- Keeps the outer rings of two small ball bearings apart in a common bore; a second one fills the space between the front bearing and a gearmotor's pilot.
- Bore of the carrier: 24 mm.
- Bearings: 15 × 24 × 5 mm. Their outer rings are 21.1 mm inside. Their inner rings are held 4 mm apart by a separate sleeve, 17.6 mm across, turning at 2,950 rpm.
- The gap from pilot to front bearing is also 4 mm. A circlip of 17.4 mm turns inside it.
- The outer rings must never be clamped against each other, or the balls are loaded sideways.
- Both are slid in by hand. Dry air, no outside load but light axial contact.
- 240 a year.

Length is the size that counts. The inner rings stand exactly 4 mm apart, so this ring is 3.95 mm long. Two of them leave 0.1 mm of freedom in the stack, and the gearmotor can't squeeze the bearings when it is screwed up.

The outside is 23.94 mm, which slides into the 24 mm bore by hand. The 21.4 mm bore leaves a wall of about 1.3 mm. On the bearings it touches only the outer rings, and it clears the turning sleeve by 1.9 mm all round.

The load is slight, so 6061-T6 bar, turned, is enough. Its edges are broken 0.2 mm. One size serves both places, so the fitter can't mix them up.

The part in FreeCAD (millimetres):

```python
"""Rotor spacer."""

import FreeCAD as App
import Part
from FreeCAD import Vector

ROTOR_BEARING = (15, 24, 5)
SPACER_L = 4
SPACERS = {"outer": (21.4, ROTOR_BEARING[1] - 0.06, SPACER_L - 0.05), "inner": (ROTOR_BEARING[0] + 0.1, 17.6, SPACER_L)}  # bore, outside, length


def section(outside, inside):
    """The half section between two profiles."""
    loop = [*outside, *inside[::-1], outside[0]]
    return Part.Face(Part.makePolygon([Vector(r, 0, z) for r, z in loop]))


def ring_profiles(bore, outside, length, edge=0.2):
    return [[(r + step, 0), (r, edge), (r, length - edge), (r + step, length)] for r, step in ((outside / 2, -edge), (bore / 2, edge))]


def make_ring(bore, outside, length, edge=0.2):
    profile = section(*ring_profiles(bore, outside, length, edge))
    return profile.revolve(Vector(0, 0, 0), Vector(0, 0, 1), 360)


result = make_ring(*SPACERS["outer"])
Part.show(result)
```
